Two hands turn the screw of a tabletop fruit press by this piece. They push 40 N each, 300 mm apart, or 100 N each if the user is strong, and keep at it for minutes.

Take the screw's end face as datum, on its axis.
- The screw is 16 mm across, and its end touches you.
- A stainless boss round it is fixed to you: a flange 36 mm across from 0 to -5 mm, then a 24 mm barrel to -11 mm. Customers shouldn't see it from the side.
- At the lowest point of travel, cap nuts below the hands reach up to -67 mm. Keep 50 mm free for knuckles.
- The turning circle must stay under 400 mm.

Wet, sticky hands, daily washing. We make 10,000 presses a year, with one on each.

The loads are light: 100 N at 150 mm is 15 N m, under 20 MPa in a channel of this size. Grip and looks decide the rest.

The handle is one drawn channel in 2.5 mm stainless steel 304, 356 mm long, 28 mm wide and 15 mm high. A solid bar of that size would be much heavier. The top edge has an 8 mm radius for the palm, and the ends are round.

In the middle it widens to 56 mm, blended with 80 mm radii. The hollow there is 51 mm across and takes the 36 mm boss. The skirt reaches 12.5 mm below the screw's end and hides the 11 mm boss, while 54 mm stays free above the cap nuts. There is no hole in the top, so no weld shows and no juice gets through.

It is blanked, drawn, trimmed and polished. The lower edge must be smoothed, because fingers curl round it.

CAD program (OpenSCAD, mm):

```openscad
// Handle. Its lower edge is at z = 0, and the screw's end face touches it from below at z = 12.5.

$fn = 96;

HANDLE_L = 356;
HANDLE_W = 28;
HANDLE_H = 15;
HANDLE_EDGE = 8;
HANDLE_MIDDLE_R = 28;
HANDLE_BLEND = 80;
HANDLE_T = 2.5;

eps = 0.01;

// points of an arc in n steps, without its last point
function arc(centre, r, from, to, n) = [
    for (i = [0 : n - 1])
        let (a = from + (to - from) * i / n)
            centre + r * [cos(a), sin(a)]
];

// outline, clockwise from above
function handle_plan(inset) =
    let (
        // centre of the blend between the straight side and the round middle
        blend_y = HANDLE_W / 2 + HANDLE_BLEND,
        blend_d = HANDLE_MIDDLE_R + HANDLE_BLEND,
        blend_x = sqrt(pow(blend_d, 2) - pow(blend_y, 2)),
        blend_a = atan2(blend_y, blend_x),
        blend_r = HANDLE_BLEND + inset,

        end_x = (HANDLE_L - HANDLE_W) / 2,
        side_y = HANDLE_W / 2 - inset,
        middle_r = HANDLE_MIDDLE_R - inset,

        half = concat(
            arc([-blend_x, blend_y], blend_r, -90, -blend_a, $fn / 8),
            arc([0, 0], middle_r, 180 - blend_a, blend_a, $fn / 6),
            arc([blend_x, blend_y], blend_r, 180 + blend_a, 270, $fn / 8),
            [[blend_x, side_y]],
            arc([end_x, 0], side_y, 90, -90, $fn / 2),
            [[end_x, -side_y]]
        )
    )
    // the other half is the same, turned by 180 degrees
    concat(half, [for (p = half) -p]);

// The handle's outside, or its inside if inset is the sheet's thickness.
module handle_form(inset = 0, bottom = 0) {
    edge_r = HANDLE_EDGE - inset;
    edge_z = HANDLE_H - HANDLE_EDGE;
    steps = $fn / 8;

    // [inset, z] of each layer, from the lower edge over the rounded top edge
    layers = concat(
        [[inset, bottom]],
        [for (i = [0 : steps])
            let (a = 90 * i / steps)
                [inset + edge_r * (1 - cos(a)), edge_z + edge_r * sin(a)]]
    );
    n = len(handle_plan(inset));
    top = (len(layers) - 1) * n;

    polyhedron(
        points = [
            for (layer = layers)
                for (p = handle_plan(layer[0]))
                    [p[0], p[1], layer[1]]
        ],
        faces = concat(
            [[for (i = [n - 1 : -1 : 0]) i]],
            [for (k = [0 : n : top - n], i = [0 : n - 1])
                let (j = (i + 1) % n)
                    [k + i, k + j, k + n + j]],
            [for (k = [0 : n : top - n], i = [0 : n - 1])
                let (j = (i + 1) % n)
                    [k + i, k + n + j, k + n + i]],
            [[for (i = [0 : n - 1]) top + i]]
        ),
        convexity = 4
    );
}

difference() {
    handle_form();
    handle_form(HANDLE_T, bottom = -eps);
}
```
